We need a seat for the ends of a small suspension spring, one at each end, two springs to a robot: 12,000 a year. The spring is 32 mm outside, of 2.8 mm wire. It stands between two flat metal faces 88 mm apart and has to be 82 long there. Each seat is held to its face by one M6 button-head screw on the spring's axis, with a head 10.5 across and 3.3 high. One of the faces, the top of an arm only 28 wide, tilts by up to 10 degrees as the wheel moves, and the spring must neither walk off nor scrape on metal. It pushes with 62 N at rest and about 90 N when fully squeezed. Expect dust and some damp from floor cleaning.

Two seats share the 6 mm between 88 and 82, so the foot under the coils is 3 mm thick. It is 35 across, 1.5 more than the spring all round.

A spigot centres the coils. The spring is 26.4 inside and the spigot 24.4, which leaves 1 mm a side for the tilt. It is 10 high, more than three wires, so the end coil can't climb over it. It narrows by 0.3 a side toward the top, which serves as draft and as a lead for the spring.

The spigot is hollow, 19.6 inside. That leaves room for the screw's head, and keeps the wall at 2.4, near the foot's 3. The roots have R1.2.

At 12,000 a year it is moulded in PA6-GF30, in a plain two-part mould. The plastic keeps the steel coil off the metal faces, and 90 N is little for a ring this wide. On the arm the foot overhangs by 3.5 a side, and the middle of the wire runs 0.6 outside the arm's edge. Even all 90 N there would bend the foot, 21 wide and 3 thick along that edge, by only 54 N mm, which is under 2 MPa.

The model, in CadQuery:

```python
"""Spring seat."""

import cadquery as cq

CLEAR = {2.5: 2.9, 3: 3.4, 3.5: 3.9, 4: 4.5, 5: 5.5, 6: 6.6, 8: 9.0}
SEAT_D, SEAT_THICK, SPIGOT_D, SPIGOT_BORE, SPIGOT_HEIGHT = 35, 3, 24.4, 19.6, 10


def make_spring_seat():
    top, bore, root = SEAT_THICK + SPIGOT_HEIGHT, SPIGOT_BORE / 2, (SPIGOT_D - SPIGOT_BORE) / 4
    seat = (
        cq.Workplane("XZ")
        .polyline([
            (CLEAR[6] / 2, 0),
            (SEAT_D / 2, 0),
            (SEAT_D / 2, SEAT_THICK),
            (SPIGOT_D / 2, SEAT_THICK),
            (SPIGOT_D / 2 - 0.3, top),
            (bore + 0.3, top),
            (bore, SEAT_THICK),
            (CLEAR[6] / 2, SEAT_THICK),
        ])
        .close()
        .revolve(360, (0, 0, 0), (0, 1, 0))
    )
    # outer rim of the spigot
    seat = (
        seat.faces(">Z")
        .edges("%CIRCLE")
        .edges(cq.selectors.RadiusNthSelector(-1))
        .fillet(0.8)
    )
    # root of the spigot, inside and out
    return (
        seat.edges("%CIRCLE")
        .filter(
            lambda e: abs(e.Center().z - SEAT_THICK) < 0.01
            and bore - 0.01 < e.radius() < SPIGOT_D / 2 + 0.01
        )
        .fillet(root)
    )


result = make_spring_seat()
```
